- Joins a robot arm's hollow foot to the metal post that it stands on, and carries a circuit board inside the foot.
- Datum: the shoe's sole, on the post's axis.
- Post: 48 mm across, reaching 40 mm up from the sole. It has an M6 thread on each of two opposite sides, 20 mm above the sole.
- Foot: a tube 82 mm outside and 77.4 inside that begins 16 mm above the sole. It may be cut away round the two threads.
- Board: 66 mm across, its underside 48 mm above the sole, with three 3.2 mm holes on a 58 mm circle.
- Loads: the 5 kg arm, 22 N m of tilt, and up to 30 N m about the post's axis.
- Must come off the post with a hex key. Three a year, indoors and damp.

One piece has to be socket, plug and board stand at once. Machined, that is several setups; sintered in PA12 it comes out whole, and at three a year there is no mould to pay for.

The post enters a 48.3 mm bore, 40 deep, and stops on a 4 mm roof that takes the arm's weight. A small cone leads it in. Above the 16 mm base the shoe is 77.1 across, so the foot slides on with 0.15 a side for adhesive.

Two arched ears bring the screws out to the surface. Their heads sink into recesses and bear 34 mm from the axis, leaving nearly 10 mm of nylon against the post. If friction gave nothing, 30 N m would put about 520 N on each screw, or 9 MPa on the nylon.

Three bosses lift the board 4 mm off the roof and take tapping screws. Four pockets, 9 mm across and open at the top, save weight between the bosses.

The part in FreeCAD (millimetres):

```python
"""Foot shoe."""

import math

import FreeCAD as App
import Part
from FreeCAD import Vector

POST_D = 48
POST_IN = 40
POST_SCREW_Z = 20
WALL = 2.3
SHOE_H, SHOE_TOP, SHOE_PLAY, EAR_W, EAR_H = 16, 48, 0.3, 26, 32
CONTROLLER_PCD = 58
LINK = 82
CLEAR = {1.6: 1.8, 2: 2.4, 2.5: 2.9, 3: 3.4, 4: 4.5, 5: 5.5, 6: 6.6}
X, Y, Z = Vector(1, 0, 0), Vector(0, 1, 0), Vector(0, 0, 1)


def polar(r, angle):
    return r * math.cos(math.radians(angle)), r * math.sin(math.radians(angle))


def circle_of(pcd, count, z=0, start=0):
    return [Vector(*polar(pcd / 2, start + k * 360 / count), z) for k in range(count)]


def round_about(d, count, z, start=0):
    """Places on a cylinder, their z pointing outward."""
    return [App.Placement(Vector(), App.Rotation(Z, start + k * 360 / count))
            * App.Placement(Vector(d / 2, 0, z), App.Rotation(Y, 90)) for k in range(count)]


def both_sides(half):
    return half + [(-p[0], *p[1:]) for p in half[::-1]]


SHOE_EARS = round_about(LINK + 2, 2, POST_SCREW_Z)


def shoe_ears(play):
    # the arch: a round top on a flared foot, drawn in YZ and run along X
    top = Part.makeCylinder(EAR_W / 2 + play, 2 * LINK)
    top.Placement = App.Placement(Vector(-LINK, 0, EAR_H - EAR_W / 2), App.Rotation(Vector(1, 1, 1), 120))
    points = both_sides([(EAR_W / 2 + 8 + play, SHOE_H - 2), (EAR_W / 2 - 0.8 + play, EAR_H - EAR_W / 2 + 4)])
    foot = Part.Face(Part.makePolygon([Vector(-LINK, y, z) for y, z in points + points[:1]]))
    arch = top.fuse(foot.extrude(X * (2 * LINK)))
    # the seam of the round is turned clear of the ears
    around = Part.makeCylinder(LINK / 2 + 1.5 + play, 4 * EAR_H, Vector(0, 0, -2 * EAR_H)).rotated(Vector(), Z, 90)
    return arch.common(around)


r = LINK / 2

# body, its lower rim rounded by 9
rim = 9
mid = rim * math.sqrt(0.5)
rounding = Part.Arc(Vector(r + 0.5 - rim, 0, 0),
                    Vector(r + 0.5 - rim + mid, 0, rim - mid),
                    Vector(r + 0.5, 0, rim)).toShape()
sides = Part.makePolygon([Vector(x, 0, z) for x, z in [
    (r + 0.5, rim), (r + 0.5, SHOE_H), (r - WALL - 0.15, SHOE_H), (r - WALL - 0.15, SHOE_TOP - 5),
    (r - WALL - 1, SHOE_TOP - 4), (0, SHOE_TOP - 4), (0, 0), (r + 0.5 - rim, 0)]])
shoe = Part.Face(Part.Wire([rounding] + sides.Edges)).revolve(Vector(), Z, 360)

# ears and controller posts
posts = circle_of(CONTROLLER_PCD, 3, SHOE_TOP, 30)
shoe = shoe.fuse(shoe_ears(0)).removeSplitter()
shoe = shoe.fuse([Part.makeCylinder(3.5, 5, p - Z * 5) for p in posts]).removeSplitter()
shoe = shoe.cut([Part.makeCylinder(2.2 / 2, 10, p - Z * 10) for p in posts])

# socket for the post, with a lead-in
shoe = shoe.cut(Part.makeCylinder((POST_D + SHOE_PLAY) / 2, POST_IN))
shoe = shoe.cut(Part.makeCone(POST_D / 2 + 1, POST_D / 2, 1))

# lightening pockets
pockets = circle_of(62, 4, 5, 60)[::2] + circle_of(62, 4, 5, 120)[::2]
shoe = shoe.cut([Part.makeCylinder(4.5, SHOE_TOP, p) for p in pockets])

# screw holes through the ears
hole = Part.makeCylinder(CLEAR[6] / 2, 20, Vector(0, 0, -20))
shoe = shoe.cut([hole.transformed(ear.toMatrix()) for ear in SHOE_EARS])

# slots for the screw heads, open at the bottom
w = 12.6 / 2
end = POST_SCREW_Z + 2
slot = Part.Face(Part.Wire([
    Part.Arc(Vector(0, w, 2), Vector(-w, 0, 2), Vector(0, -w, 2)).toShape(),
    Part.LineSegment(Vector(0, -w, 2), Vector(end, -w, 2)).toShape(),
    Part.Arc(Vector(end, -w, 2), Vector(end + w, 0, 2), Vector(end, w, 2)).toShape(),
    Part.LineSegment(Vector(end, w, 2), Vector(0, w, 2)).toShape(),
])).extrude(Vector(0, 0, -10))
shoe = shoe.cut([slot.transformed(ear.toMatrix()) for ear in SHOE_EARS])

result = shoe
Part.show(result)
```
